In the first stage of a drill gearbox this gear takes the drive from a motor pinion at 16,000 rpm and turns a countershaft at 2,560 rpm, in grease. The pinion has 8 teeth of module 0.6, 20 degrees, with a profile shift of +0.45, and runs 17.4 mm from the countershaft's axis. The shaft offers a ground seat of 8.02 mm with a 2 x 2 x 8 mm parallel key, and from its shoulder there are 11 mm to a fixed plate. Peak torque is 20 N m x 12 / 53 = 4.5 N m; 2,000 gears are needed a year.

The speeds ask for 16,000 / 2,560 = 6.25, so the 8-tooth pinion needs 50 teeth here. At module 0.6 that fits the 17.4 mm centres exactly, provided this gear takes a profile shift of -0.45 to balance the pinion's. Its tips are then 30.66 mm across. The teeth are thinned by 0.05 mm for backlash.

Peak torque puts 4.5 N m / 15 mm = 300 N on the teeth. At 10 mm wide, and with a form factor of about 2.7, that is 300 / (10 x 0.6) x 2.7 = 135 MPa at the root. The width also leaves 1 mm to the plate.

Small teeth at this speed wear before they break, so I hob them in 16MnCr5 and case-harden them. The bore is ground to 8 mm afterwards, which corrects distortion and gives a press of 0.02 mm that shares the torque with the key. The keyway's corners are rounded, since sharp ones could crack in hardening.

CAD program (build123d, mm):

```python
"""Counter wheel. x runs along the countershaft's axis; the shaft's shoulder is at x = -57 and the fixed plate at x = -68."""

import math
from build123d import *

MODULE_1 = 0.6
WHEEL_1 = 50
SHIFT_1 = 0.45
BACKLASH = 0.05
WHEEL_1_X = (-67, -57)
WHEEL_1_BORE = 8
KEYS = {8: (2, 1.2, 1), 12: (4, 2.5, 1.8), 14: (5, 3, 2.3)}  # DIN 6885 by shaft: width, depth in the shaft, in the hub
KEYWAY_R = 0.5
X = Vector(1, 0, 0)
Y = Vector(0, 1, 0)
CUT = Mode.SUBTRACT


def sin(angle):
    return math.sin(math.radians(angle))


def cos(angle):
    return math.cos(math.radians(angle))


def tan(angle):
    return math.tan(math.radians(angle))


def spread(count, first=0):
    return [first + 360 * k / count for k in range(count)]


def across(x):
    """Sketch plane at x, with y and z as its axes."""
    return Plane.YZ.offset(x)


def outline(plane, corners):
    """A face from corners (u, v) or (u, v, radius)."""
    spots = [plane.from_local_coords((c[0], c[1], 0)) for c in corners]
    ends = []
    for k, (corner, spot) in enumerate(zip(corners, spots)):
        if len(corner) < 3:
            ends.append((spot, None, spot))
            continue
        back, ahead = (spots[k - 1] - spot).normalized(), (spots[(k + 1) % len(spots)] - spot).normalized()
        half = back.get_angle(ahead) / 2
        leg, rise = corner[2] / tan(half), corner[2] / sin(half) - corner[2]
        ends.append((spot + back * leg, spot + (back + ahead).normalized() * rise, spot + ahead * leg))
    edges = []
    for k, (start, middle, end) in enumerate(ends):
        if (start - ends[k - 1][2]).length > 1e-6:
            edges.append(Edge.make_line(ends[k - 1][2], start))
        if middle is not None:
            edges.append(Edge.make_three_point_arc(start, middle, end))
    return Face(Wire(edges))


def oblong(plane, u, v, radius=0):
    """A rectangle over the spans u and v."""
    return outline(plane, [(u[i], v[j], radius)[:3 if radius else 2] for i, j in ((0, 0), (1, 0), (1, 1), (0, 1))])


def turn(profile, y=0, z=0, mode=Mode.ADD):
    """Revolves corners (x, diameter) or (x, diameter, radius) about a line along x."""
    plane = Plane((0, y, z), x_dir=X, z_dir=-Y)
    revolve(outline(plane, [(c[0], c[1] / 2, *c[2:]) for c in profile]), Axis((0, y, z), X), mode=mode)


def land(start, end, d, rear=0, front=0):
    """Corners of a round from start to end, with a chamfer of that size at its rear and front."""
    return [(start, d - 2 * rear)] * bool(rear) + [(start + abs(rear), d), (end - abs(front), d)] + [(end, d - 2 * front)] * bool(front)


def bored(start, end, d, rear=0, front=0):
    """Corners of a bore, with a lead-in of that size at its rear and front."""
    return land(start, end, d, -rear, -front)


def keyway(span, shaft, corner=0):
    """A hub's keyway, DIN 6885, toward +y."""
    width, _, deep = KEYS[shaft]
    extrude(oblong(across(span[0]), (0, shaft / 2 + deep), (-width / 2, width / 2), corner), span[1] - span[0], dir=X, mode=CUT)


def tip_d(module, teeth, shift):
    return module * (teeth + 2 + 2 * shift)


def gear_face(x, module, teeth, shift, outside=None):
    """Involute teeth, 20 degrees, with one tooth on +y; outside is the diameter of tips that are cut back."""
    pitch = module * teeth / 2
    base, root, tip = pitch * cos(20), pitch - (1.25 - shift) * module, (outside or tip_d(module, teeth, shift)) / 2

    def involute(r):
        angle = math.acos(min(base / r, 1))
        return math.degrees(math.tan(angle) - angle)

    half = math.degrees((module * (math.pi / 2 + 2 * shift * tan(20)) - BACKLASH) / (2 * pitch)) + involute(pitch)
    start = max(base, root)
    radii = [start + (tip - start) * f for f in (0, 0.15, 0.4, 0.7, 1)]
    foot, edges = half - involute(start), []

    def spot(r, angle):
        return Vector(x, r * cos(angle), r * sin(angle))

    for middle in spread(teeth):
        for side in (-1, 1):
            edges.append(Edge.make_spline([spot(r, middle + side * (half - involute(r))) for r in radii]))
            if root < start:
                edges.append(Edge.make_line(spot(root, middle + side * foot), spot(start, middle + side * foot)))
        land = half - involute(tip)
        edges.append(Edge.make_three_point_arc(spot(tip, middle - land), spot(tip, middle), spot(tip, middle + land)))
        edges.append(Edge.make_three_point_arc(spot(root, middle + foot), spot(root, middle + 180 / teeth), spot(root, middle + 360 / teeth - foot)))
    return Face(Wire(edges))


COUNTER_WHEEL = (MODULE_1, WHEEL_1, -SHIFT_1)


def wheel_bore(span, d):
    return bored(*span, d, 0.4, 0.4)


span = WHEEL_1_X
gear = COUNTER_WHEEL
d = WHEEL_1_BORE

with BuildPart() as wheel:
    extrude(gear_face(span[0], *gear), span[1] - span[0], dir=X)
    turn([(span[0], 0), *wheel_bore(span, d), (span[1], 0)], mode=CUT)
    keyway(span, d, KEYWAY_R)

result = wheel.part
```
